This yoke hangs under a motion platform and holds one half of a leg's upper universal joint. The leg loads it with up to 13.5 kN. 360 a year.

Datum: joint centre, pin along x, platform toward −z.

- Platform seat: flat, at z = −52, with a 30 mm locating recess 3.5 deep, drawn out 3 mm downhill. M8 × 25 screws come through 13 mm of the seat at (±30, ±30); their heads are on the platform side.
- Cross: one piece, 62 mm over its arm ends, 17 mm journals. Its 27 mm needle cups have their closed ends at x = ±35 and must not creep out.
- Opposite yoke: ears 40 wide. In section their outer corners run from 40 out and 15.5 past the centre to 35.5 out and 20 past. It tilts up to 55° about our pin.
- Our ears dip into its fork, whose floor is 40 from the centre, at up to 44°. The leg never asks for this and the 55° at once.

Dry hall, greased joint.

Both ears share 13.5 kN, so each cup presses 6.75 kN on as little as 27 × 7 mm, or 36 MPa. Quenched and tempered 42CrMo4 carries that easily. I mill the yoke from 80 mm square bar and bore both eyes in line, slightly under 27 mm for a press fit. A circlip groove outside each cup stops it creeping. The circlips also take the cross's end thrust, up to 13.5 × sin 44° = 9.4 kN, which is to be tested.

The flange is 12 mm thick beside the ears, all of it M8 thread, which the 25 mm screws just fill. A 3 mm spigot locates it at the recess's upper end.

Swing decides the fork. At 55° the opposite ear reaches 41.7 mm from the centre, so the floor lies at 43. Our own ears, 20 mm in radius and 80 mm over their faces, would reach 42.2 mm at 44° and strike the other floor. A 4.5 mm bevel brings that to 39.0.

The gap is 48 mm, too narrow for a 62 mm cross to be swung in, so it widens to 56 mm above z = 7.

The part in CadQuery (millimetres):

```python
"""Upper flange yoke, tapped for the screws that come through the platform's seat."""

import cadquery as cq

PRESS, SLIP, LEAD_IN = 0.02, 0.05, 0.5  # interference, clearance off the shaft, chamfer at each seat
EAR_R, EAR_GAP, YOKE_W, YOKE_THROAT, YOKE_BACK, YOKE_ROOT = 20, 48, 80, 40, 52, 3
EAR_MOUTH, MOUTH_Z = 56, 7  # above this height the gap widens, so that the cross can be swung into the eyes
EAR_BEVEL, EYE_LEAD_IN, FLANGE_THROAT = 4.5, 1, 43  # bevel and throat let the other yoke swing
YOKE_D, YOKE_CORNER, YOKE_BOLTS, YOKE_PILOT = 86, 8, (60, 60), (30, 3)
CUP_D = 27
CUP_END = 35
CUP_GROOVE = (28.4, 1.3)
EYE_D = CUP_D - 2 * PRESS  # bored, so that every cup of a lot is tight
LOW = (True, True, False)


def ear_faces():
    """All that lies between the ears' outer faces; the bevel goes round the top of each ear and runs out at its sides."""
    return (
        cq.Workplane("XY")
        .box(YOKE_W, 2 * YOKE_D, 2 * YOKE_D)
        .edges("|X")
        .fillet(EAR_R)
        .faces("|X")
        .edges()
        .chamfer(EAR_BEVEL)
        .translate((0, EAR_R - YOKE_D, EAR_R - YOKE_D))
        .rotate((0, 0, 0), (1, 0, 0), 45)
    )


def ear_gap(gap, floor):
    return (
        cq.Workplane("XY", origin=(0, 0, floor))
        .box(gap, 2 * YOKE_D, YOKE_D, centered=LOW)
        .edges("|Y")
        .fillet(YOKE_ROOT)
    )


def eye():
    """The bore of one ear, with its circlip groove and the lead-in at the outer face."""
    r, groove_r, mouth_r = EYE_D / 2, CUP_GROOVE[0] / 2, CUP_D / 2 + EYE_LEAD_IN
    face = YOKE_W / 2
    return (
        cq.Workplane("XY")
        .polyline(
            [
                (0, 0),
                (0, r),
                (CUP_END, r),
                (CUP_END, groove_r),
                (CUP_END + CUP_GROOVE[1], groove_r),
                (CUP_END + CUP_GROOVE[1], r),
                (face - (mouth_r - r), r),
                (face, mouth_r),
                (face, 0),
            ]
        )
        .close()
        .revolve(360, (0, 0), (1, 0))
    )


hole = 8

flange = (
    cq.Workplane("XY", origin=(0, 0, -YOKE_BACK))
    .box(YOKE_W, YOKE_W, YOKE_BACK - YOKE_THROAT, centered=LOW)
    .edges("|Z")
    .fillet(YOKE_CORNER)
)

ears = (
    cq.Workplane("YZ")
    .moveTo(-EAR_R, -YOKE_THROAT)
    .lineTo(-EAR_R, 0)
    .threePointArc((0, EAR_R), (EAR_R, 0))
    .lineTo(EAR_R, -YOKE_THROAT)
    .close()
    .extrude(YOKE_W / 2, both=True)
)

# A spigot that stands on the flange's lower face, with its lead-in
pilot = (
    cq.Workplane("XY", origin=(0, 0, -YOKE_BACK))
    .circle((YOKE_PILOT[0] - SLIP) / 2)
    .extrude(-YOKE_PILOT[1])
    .faces("<Z")
    .edges()
    .chamfer(LEAD_IN)
)

bolts = (
    cq.Workplane("XY", origin=(0, 0, -YOKE_BACK))
    .rarray(*YOKE_BOLTS, 2, 2)
    .circle(hole / 2)
    .extrude(YOKE_BACK)
)

yoke = (
    flange.union(ears)
    .edges(
        cq.selectors.BoxSelector(
            (-1, -EAR_R - 1, -YOKE_THROAT - 1), (1, EAR_R + 1, -YOKE_THROAT + 1)
        )
    )
    .fillet(YOKE_ROOT)
    .union(pilot)
    .cut(ear_gap(EAR_GAP, -FLANGE_THROAT))
    .cut(ear_gap(EAR_MOUTH, MOUTH_Z))
    .intersect(ear_faces())
    .cut(eye())
    .cut(eye().mirror("YZ"))
    .cut(bolts)
)

result = yoke
```
